Above the sliding marker holder of a toy drawing robot, one piece has to close the mechanism: it steadies a guide rod's top, backs up a spring and stops the holder's upward travel. Taking the tops of two 4.4 mm posts as the datum plane and the marker's axis as centre, the posts stand 13.5 mm in front and 20.5 mm behind, each cored for a 2.2 mm thread-forming screw. The 4 mm steel rod stands 13 mm behind and ends 3.5 mm above the plane; the spring, 8 mm across, must end 3 mm above it, where it presses with 1.3 N; and the holder has to stop at the plane itself, also when a child pushes in a new marker with some 5 N. One goes into each of 20,000 robots a year.

All four neighbours lie on one line, so the piece is a strap 8 mm wide and 1.8 mm thick from post to post, widened to 15.6 mm round the marker's axis. Its flat underside rests on the posts and is itself the holder's stop, which needs no added feature.

The spring has to end above the strap, so a cup rises there. It is 8.5 mm wide inside, enough for the 8 mm spring to work freely yet stay centred, under a roof 1.6 mm thick.

The rod's seat is a boss with a hole 3.94 mm across and 3.7 mm deep. That is 0.06 mm under the rod, so the rod is held without play, and the hole is slightly deeper than the rod needs, so the strap still lands on its posts. A small cone at the mouth leads the rod in.

The loads are a few newtons. ABS, injection moulded, is ample, and its slight give lets the rod press in without cracking the boss.

CAD program (build123d, mm):

```python
"""Pen retainer. It carries the spring's cup and the upper seat of the rod."""

import math
from build123d import *

INNER_WALL = 1.8
DRAFT = 1.0
PIN_DRAFT = 0.6
PLAY = 0.1
SMALL_CLEAR = 2.5
MARKER_LENGTH = 50
PEN_LIFT = 4
PEN_HEADROOM = 1
COLLAR_Z = 61
COLLAR = 2
SLEEVE_D = 15.6
SPIDER = (1.6, 3)
ROD_D = 4
ROD_OFFSET = 13
ROD_SEAT = 3.5
ROD_PRESS = 0.06
RETAINER_Z, RETAINER_YS = COLLAR_Z + COLLAR + PEN_HEADROOM, (-13.5, 20.5)
PEN_SPRING_Z = PEN_LIFT + MARKER_LENGTH + SPIDER[1]
SPRING_D = 8
SPRING_FITTED = 10
UP = (0, 0, 1)
DOWN = (0, 0, -1)


def rise(length, angle=DRAFT):
    return length * math.tan(math.radians(angle))


def peg(at, d, length, way=UP, draft=PIN_DRAFT):
    """A boss or a cored hole: d across at its start, widening along way by its draft."""
    plane = Plane(at, z_dir=way)
    return Solid.make_cone(d / 2, d / 2 + rise(length, draft), length, plane) if draft else Solid.make_cylinder(d / 2, length, plane)


cup = PEN_SPRING_Z + SPRING_FITTED - RETAINER_Z
with BuildPart() as retainer:
    with BuildSketch():
        with Locations((0, sum(RETAINER_YS) / 2)):
            SlotCenterToCenter(RETAINER_YS[1] - RETAINER_YS[0], 8, rotation=90)
        Circle(SLEEVE_D / 2)
        with Locations(*[(0, y) for y in RETAINER_YS]):
            Circle(SMALL_CLEAR / 2, mode=Mode.SUBTRACT)
    extrude(amount=INNER_WALL)
    add([peg((0, 0, cup + 1.6), SPRING_D + 3.7, cup, DOWN, DRAFT), peg((0, ROD_OFFSET, ROD_SEAT + 1.4), ROD_D + 3.4, ROD_SEAT, DOWN, DRAFT)])
    add([peg((0, 0, cup), SPRING_D + 0.5, cup, DOWN, DRAFT), peg((0, ROD_OFFSET, 0), ROD_D - ROD_PRESS, ROD_SEAT + 2 * PLAY, draft=0)], mode=Mode.SUBTRACT)
    add(peg((0, ROD_OFFSET, 0.4), ROD_D - ROD_PRESS, 0.4, DOWN, 40), mode=Mode.SUBTRACT)

result = retainer.part
```
